This is the wall of a mixer's pedestal that faces the vessel; it keeps powder and hands out of the drive. Heights are from the floor, widths from the pedestal's centreline. It fits between the cladding's front and rear walls, 537 mm apart, and their tops are at 850 mm. A 76.2 mm trunnion turns through the wall's plane at 950 mm. A hood is lowered over it from above, with an 84 mm wide slot that is open at the bottom and would leave a gap under the trunnion. The hood's wall lies in the same plane as this one. At the floor, a beam 101.6 mm wide and 76.2 mm high passes through, its outer side 268.4 mm to the rear. Nothing loads the wall but cable clips. The room is dry and surfaces are wiped. Each mixer has two pedestals, so 120 a year.

With no load to carry, this is a cover, so thin sheet will do: 1.52 mm stainless 304, laser cut and passivated after welding. It has no bends.

The main body is 536.8 × 850 mm. The gap under the trunnion is the awkward bit. Rather than add a loose closing plate, I let the panel grow an 80 mm wide tongue up to 930 mm, which fills the hood's slot with 2 mm to spare at each side. Its top is hollowed to a 42 mm radius about the turning axis, 3.9 mm clear of the trunnion. The hood can still be lifted straight off.

The rear bottom corner is notched 101.7 × 76.3 mm, which leaves 0.1 mm round the beam for its weld. The panel is flat, so the same blank serves both pedestals.

CAD program (CadQuery, mm):

```python
"""Inner panel."""

import cadquery as cq

PED_D = 540
PED_H = 850
AXIS_Z = 950
SKIN = 1.52
SEAM = 0.1
FRAME_D = PED_D - 2 * (SKIN + SEAM)
BEAM_W = 101.6
BEAM_H = 76.2
SHAFT_SLOT = 84

panel = (
    cq.Workplane("XY")
    .rect(FRAME_D, PED_H, centered=(True, False))
    .extrude(SKIN)
    .moveTo(0, 0)
    .rect(SHAFT_SLOT - 4, AXIS_Z - 20, centered=(True, False))  # closes the hood's slot
    .extrude(SKIN)
    .moveTo(0, AXIS_Z)
    .circle(SHAFT_SLOT / 2)
    .extrude(SKIN, combine="cut")
    .moveTo(FRAME_D / 2, 0)
    .rect(2 * (BEAM_W + SEAM), 2 * (BEAM_H + SEAM))
    .extrude(SKIN, combine="cut")
)

result = panel
```
